Four legs hold the top and bottom plates of a centrifuge tube rack 70 mm apart. Both plates are 3 mm thick, with countersunk M3 holes over each leg's axis. The two rear legs also carry a flat cross strip, 3 mm thick, whose screws lie 33 mm above the lower plate and enter the leg square to its axis.

A robot arm may press on the rack with 100 N by mistake, possibly right over one leg. The rack gets wet and is wiped with alcohol. Tubes stand close by, so keep the leg under 10 mm across. At 50 racks a year that makes 200 legs, and the fitter should not have to sort them.

Drawn 6061 bar of 8 mm already has the right surface and diameter, so the leg is only cut, faced to 70 mm and tapped. The load doesn't size it: even beside the cross hole, 100 N on some 30 mm² is about 3 MPa.

Each end has an M3 thread, 7 mm deep. An 8 mm screw through a 3 mm plate uses 5 mm of it.

The cross thread sits 33 mm up and is 5.8 mm deep. Its tap drill runs 1 mm further at full width, and its point about 0.75 mm more. That leaves about 0.45 mm of wall, so the far side stays whole, but the drill must go no deeper. Only the rear legs need this thread, but all four get it. One extra hole costs less than a second part number, and the fitter can take any leg from the box. On the rear legs the end nearer the cross thread goes down: with one leg turned over, its thread sits 37 mm up and the strip is askew. Alcohol doesn't harm 6061, and anodising keeps the wet from staining it.

The part in FreeCAD (millimetres):

```python
"""Tube rack leg."""

import FreeCAD as App
import Part
from FreeCAD import Vector

UP = Vector(0, 0, 1)
DOWN = Vector(0, 0, -1)

PITCH = {2.5: 0.45, 3: 0.5, 4: 0.7, 5: 0.8, 6: 1, 8: 1.25}
LEG_D = 8
MIDDLE_LEG = 70
STAY_Z = 33
CLEAR = 1  # the drill starts this far outside the surface


def drilled(shape, diameter, depth, spot, way):
    drill = Part.makeCylinder(diameter / 2, depth + CLEAR, spot - way * CLEAR, way)
    return shape.cut(drill)


def tapped(shape, size, depth, spot, way):
    """A thread at its major diameter, and the tap drill's run-on of two pitches."""
    shape = drilled(shape, size, depth, spot, way)
    return drilled(shape, size - PITCH[size], depth + 2 * PITCH[size], spot, way)


def make_tube_rack_leg():
    leg = Part.makeCylinder(LEG_D / 2, MIDDLE_LEG)
    for z, way in ((0, UP), (MIDDLE_LEG, DOWN)):
        leg = tapped(leg, 3, 7, Vector(0, 0, z), way)
    return tapped(leg, 3, 5.8, Vector(0, LEG_D / 2, STAY_Z), Vector(0, -1, 0))


result = make_tube_rack_leg()
Part.show(result)
```
